- Drives the large pressing roller of a rice machine at half the speed of its own shaft.
- Mates with a 36-tooth stainless gear, module 1.5, 20°, 6.5 mm wide, on a centre distance of 40.5 mm. The gear's inner face is x = 0.
- Sits on a 9.99 mm stainless shaft with a flat 4 mm from the axis, from x = 5.5 to 13.5.
- A bearing carrier swings past at x = −1, and a cutter arm moves at x = 15.9.
- Runs at 25 rpm and carries 5 N m if the roller jams.
- Wet with starch and vinegar, without oil. The gear is lifted out for washing and meshed again.
- One per machine, 200 a year.

Half speed against 36 teeth means 18 teeth, which also fits the 40.5 mm centre distance. The mating gear is stainless and runs without oil, so a stainless pinion would gall on it. I use phosphor bronze.

The blank is turned, its 10 mm bore reamed, and the teeth hobbed on that bore so that they run true to the shaft. The face is 6.5 mm, as on the gear. At 5 N m the tooth force is 5 / 0.0135 = 370 N, and the root stress about 370 / (6.5 × 1.5 × 0.31) = 122 MPa, which the bronze stands.

A 20 mm hub, 6 mm long, takes one M4 set screw over the shaft's flat. It is smaller than the 23.3 mm root circle, so the hob can run out over it. The whole is 12.5 mm long and stays 3.4 mm from the cutter arm.

The model, in CadQuery:

```python
"""Roller pinion. z is the brief's x: the teeth's inner face lies in z = 0, and the hub points toward the cutter arm."""

import math
import cadquery as cq


def polar(start, length, degrees):
    return start[0] + length * math.cos(math.radians(degrees)), start[1] + length * math.sin(math.radians(degrees))


MODULE = 1.5
BACKLASH = 0.15
PINION_TEETH = 18
SHAFT_D = 10


def involute(teeth):
    """A spur gear's outline, 20 degrees, with a tooth on +x."""
    pitch, angle = MODULE * teeth / 2, math.radians(20)
    base, tip, root = pitch * math.cos(angle), pitch + MODULE, pitch - 1.25 * MODULE
    roll = lambda r: math.tan(math.acos(base / r)) - math.acos(base / r)
    half = lambda r: math.degrees((math.pi * MODULE / 2 - BACKLASH) / (2 * pitch) + roll(pitch) - roll(max(r, base)))
    foot = max(base, root)
    outline = cq.Workplane("XY").moveTo(*polar((0, 0), root, -half(root)))
    for k in range(teeth):
        point = lambda r, s, step=0: polar((0, 0), r, (k + step) * 360 / teeth + s * half(r))
        if foot > root:
            outline = outline.lineTo(*point(foot, -1))
        outline = (
            outline.threePointArc(point(pitch, -1), point(tip, -1))
            .threePointArc(point(tip, 0), point(tip, 1))
            .threePointArc(point(pitch, 1), point(foot, 1))
        )
        if foot > root:
            outline = outline.lineTo(*point(root, 1))
        outline = outline.threePointArc(point(root, 0, 0.5), point(root, -1, 1))
    return outline.close()


INNER_FACE = 6.5
HUB_L = 6
teeth = PINION_TEETH
hub = 20
bore = SHAFT_D
face = INNER_FACE

gear = involute(teeth).extrude(face)
gear = gear.union(cq.Workplane("XY").circle(hub / 2).extrude(face + HUB_L))
gear = gear.cut(cq.Workplane("XY").circle(bore / 2).extrude(face + HUB_L))

screw = cq.Workplane("YZ").center(0, face + HUB_L / 2).circle(4 / 2).extrude(hub)
gear = gear.cut(screw)

result = gear
```
